- Cover over a quadcopter's electronics, which also carries two antennas. Datum: centre of its rim plane, z up, nose toward -y.
- It is held at four points, 203 mm out on the diagonals, by M3 bolts that rise through blocks 22 mm wide with tops at z 20.8.
- The 18 mm wide arms leave along the diagonals, with their tops at z 15.8.
- Disc antenna, 49 g and 77 mm across: centre at y -76, M3 threads at x ±8.5.
- Mast antenna, 45 g: centre at y 92, three M3 threads on a 13 mm radius. Both have their lead in the middle and must stand level.
- The flight computer at the centre reaches z 42.
- Rotor blades pass over the four blocks at z 36.
- Leads come in from behind at x 14, near the rim; the cover must lift off over them.
- Landing shocks of 23 g; sun, dust, 0 to 35 °C. 150 a year.

A large, light, curved cover at 150 a year suits forming from sheet: one plug, no closed mould. Polycarbonate takes knocks without cracking. The formed wall is 1.2 mm; the sheet starts thicker, as it stretches over the plug.

The roof is 47 mm high at the centre, 4 mm clear of the computer inside. It falls to 22 mm at the four mouths, where it rests on the blocks 14 mm below the blades. The walls must release from the plug, so even the mouths' sides lean 1.1 mm in their 22 mm of height.

The antennas need flat seats on a curved roof. A wedge at the nose rises to 46 mm and a round pad aft to 49 mm, with 3° and 14° of draft, and 2 mm blends into the roof. After forming and trimming, a router skims the seats and drills the bolt holes, the antenna screws' holes and an 8 mm hole for each lead. The 16 mm cable port at the tail is open to the rim, so the shell lifts straight off the leads.

The part in build123d (millimetres):

```python
"""Shell."""

import functools
import math
from build123d import *

UP = (Align.CENTER, Align.CENTER, Align.MIN)
SIDES = (-1, 1)
DIAGONAL = math.sqrt(0.5)
M3_CLEAR = 3.4
LEG_R = 203
SHELL_WALL = 1.2
MOUTH_R, MOUTH_W, MOUTH_H, STUB_R = 216, 13.7, 22, 192
MOUTH_LEAN, MOUTH_BLEND = 1.1, 4
NOSE_RIBS = [(0, 100, 13, 34, 9), (26, 104, 16, 33, 9), (52, 106, 11, 30, 9), (78, 118, 7, 27, 7), (100, 123, 2, 24, 4)]
FLANK_RIBS = [(0, 106, 18, 35, 24), (26, 106, 18, 35, 24), (52, 112, 13, 31, 18), (78, 118, 7, 27, 10), (100, 123, 2, 24, 5)]
TAIL_RIBS = [(0, 120, 15, 31, 16), (26, 120, 15, 31, 16), (52, 121, 11, 27, 14), (78, 124, 6, 24, 9), (100, 128, 2, 23, 5)]
RIDGE = [(0, 47), (42, 47), (84, 49), (114, 35), (144, 24), (178, MOUTH_H), (STUB_R, MOUTH_H)]  # R and height along an arm
PROW_Y, PROW_H, PROW_RADIUS, PROW_TIP, PROW_TIP_RADIUS = -76, 46, 16, -99.5, 3.5
TOWER_Y, TOWER_H, TOWER_RADIUS, TOWER_DRAFT = 92, 49, 21, 14
PAD_DRAFT, PAD_EDGE, PAD_BLEND = 3, 2.5, 2
LEAD_HOLE = 8
DISC_SCREWS = [(-8.5, 0), (8.5, 0)]
MAST_SCREWS = [(13 * math.cos(math.radians(a)), 13 * math.sin(math.radians(a))) for a in (90, 210, 330)]
PORT_X, PORT_H, PORT_D = 14, 4, 16  # cable way at the tail, open to the rim so that the shell lifts off the leads


def all_ribs(ribs):
    """A side's ribs, and the two where it runs into an arm's straight stub."""
    return ribs + [((r - MOUTH_W) * DIAGONAL, (r + MOUTH_W) * DIAGONAL, MOUTH_LEAN, MOUTH_H, MOUTH_BLEND) for r, _ in RIDGE[-2:]]


def control_net(ribs, wall, skirt):
    """Six control points a rib: foot, top of the wall, shoulder, start of the roof, roof, ridge. wall sets them in; the foot lies skirt below the rim."""
    ribs, net = all_ribs(ribs), []
    for k, ((along, out, inset, high, blend), (r, top)) in enumerate(zip(ribs, RIDGE)):
        run = Vector(1, 0) if k == 0 else Vector(1, 1) if k >= len(ribs) - 2 else Vector(ribs[k + 1][:2]) - Vector(ribs[k - 1][:2])
        inward = Vector(run.Y, -run.X).normalized()
        rim, ridge = Vector(along, out), Vector(r * DIAGONAL, r * DIAGONAL, top)
        shoulder = rim + inward * inset + Vector(0, 0, high)
        roof = Vector((shoulder.X + ridge.X) / 2, (shoulder.Y + ridge.Y) / 2, top)
        rise, over = (shoulder - rim).normalized(), (roof - shoulder).normalized()
        shoulder += (over - rise).normalized() * (wall / math.sqrt((1 + rise.dot(over)) / 2))
        foot, down = shoulder - rise * ((shoulder.Z + skirt) / rise.Z), Vector(0, 0, wall)
        blend -= 0.8 * wall
        net.append([foot, shoulder - rise * blend, shoulder, shoulder + over * blend, roof - down, ridge - down])
    return net


@functools.cache
def skin(wall=0, past=4):
    """The solid that lies wall inside the shell's outer face, with its two antenna pads; it runs past the rim and the mouths."""
    stub, faces, feet, ends = Vector(1, 1) * ((MOUTH_R + past - STUB_R) * DIAGONAL), [], [], {}
    for ribs, swap, ways in ((NOSE_RIBS, False, (-1,)), (TAIL_RIBS, False, (1,)), (FLANK_RIBS, True, SIDES)):
        net = control_net(ribs, wall, past)
        for sx, sy in ((sx, sy) for sx in SIDES for sy in ways):
            placed = [[Vector(sx * (p.Y if swap else p.X), sy * (p.X if swap else p.Y), p.Z) for p in rib] for rib in net + [[p + stub for p in net[-1]]]]
            for part in (placed[:-1], placed[-2:]):
                faces += [Face.make_bezier_surface([rib[a:b] for rib in part]) for a, b in ((0, 2), (1, 4), (3, 6))]
                feet.append(Edge.make_bezier(*[rib[0] for rib in part]))
            ends.setdefault((sx, sy), []).append(placed[-1])
    for left, right in ends.values():
        sill = Edge.make_line(left[0], right[0])
        feet.append(sill)
        faces.append(Face(Wire([sill, *[Edge.make_bezier(*rib[a:b]) for rib in (left, right) for a, b in ((0, 2), (1, 4), (3, 6))]])))
    with BuildPart() as body:
        add(Solid(Shell(faces + [Face(Wire(feet))])))
        for pad in (prow(wall, past), tower(wall, past)):
            add(pad)
            if PAD_BLEND + wall > 1:  # blend the pad into the roof
                roof = {e for face in body.faces().filter_by(GeomType.BEZIER) for e in face.edges()}
                sides = {e for face in body.faces() if face.geom_type != GeomType.BEZIER and face.center().Z > 0 and (face.center() - pad.center()).length < 2 * TOWER_RADIUS for e in face.edges()}
                fillet([e for e in body.edges() if e in roof and e in sides], PAD_BLEND + wall)
    return body.part


def prow(wall, past):
    """The wedge that carries the disc antenna out over the nose."""
    with BuildPart() as pad:
        for z in (-past, PROW_H - wall):
            grow = (PROW_H - z) * math.tan(math.radians(PAD_DRAFT)) - wall
            big, small, tip = PROW_RADIUS + grow, PROW_TIP_RADIUS + grow, PROW_TIP + PROW_TIP_RADIUS
            sine = (big - small) / (PROW_Y - tip)
            back, front = (big * math.sqrt(1 - sine ** 2), PROW_Y - big * sine), (small * math.sqrt(1 - sine ** 2), tip - small * sine)
            with BuildSketch(Plane.XY.offset(z)):
                with BuildLine():
                    ThreePointArc(back, (0, PROW_Y + big), (-back[0], back[1]))
                    Line((-back[0], back[1]), (-front[0], front[1]))
                    ThreePointArc((-front[0], front[1]), (0, tip - small), front)
                    Line(front, back)
                make_face()
        loft(ruled=True)
        fillet(pad.edges().group_by(Axis.Z)[-1], PAD_EDGE - wall)
    return pad.part


def tower(wall, past):
    """The round pad under the mast."""
    with BuildPart() as pad:
        top = TOWER_RADIUS - wall * math.tan(math.radians(45 - TOWER_DRAFT / 2))
        with Locations(Location((0, TOWER_Y, -past), (0, 0, -90))):
            Cone(top + (TOWER_H - wall + past) * math.tan(math.radians(TOWER_DRAFT)), top, TOWER_H - wall + past, align=UP)
        fillet(pad.edges().group_by(Axis.Z)[-1], PAD_EDGE - wall)
    return pad.part


with BuildPart() as shell:
    add(skin())
    add(skin(SHELL_WALL, 8), mode=Mode.SUBTRACT)
    Box(2 * MOUTH_R, 2 * MOUTH_R, 2 * TOWER_H, rotation=(0, 0, 45), align=UP, mode=Mode.INTERSECT)
    with PolarLocations(LEG_R, 4, 45):
        Cylinder(M3_CLEAR / 2, TOWER_H, align=UP, mode=Mode.SUBTRACT)
    for y, high, screws in ((PROW_Y, PROW_H, DISC_SCREWS), (TOWER_Y, TOWER_H, MAST_SCREWS)):
        with BuildSketch(Plane((0, y, high))):
            Circle(LEAD_HOLE / 2)
            with Locations(*screws):
                Circle(M3_CLEAR / 2)
        extrude(amount=-2 * SHELL_WALL, mode=Mode.SUBTRACT)
    with Locations(Location((PORT_X, TAIL_RIBS[0][1], PORT_H), (90, 0, 0))):
        Cylinder(PORT_D / 2, 18, mode=Mode.SUBTRACT)

result = shell.part
```
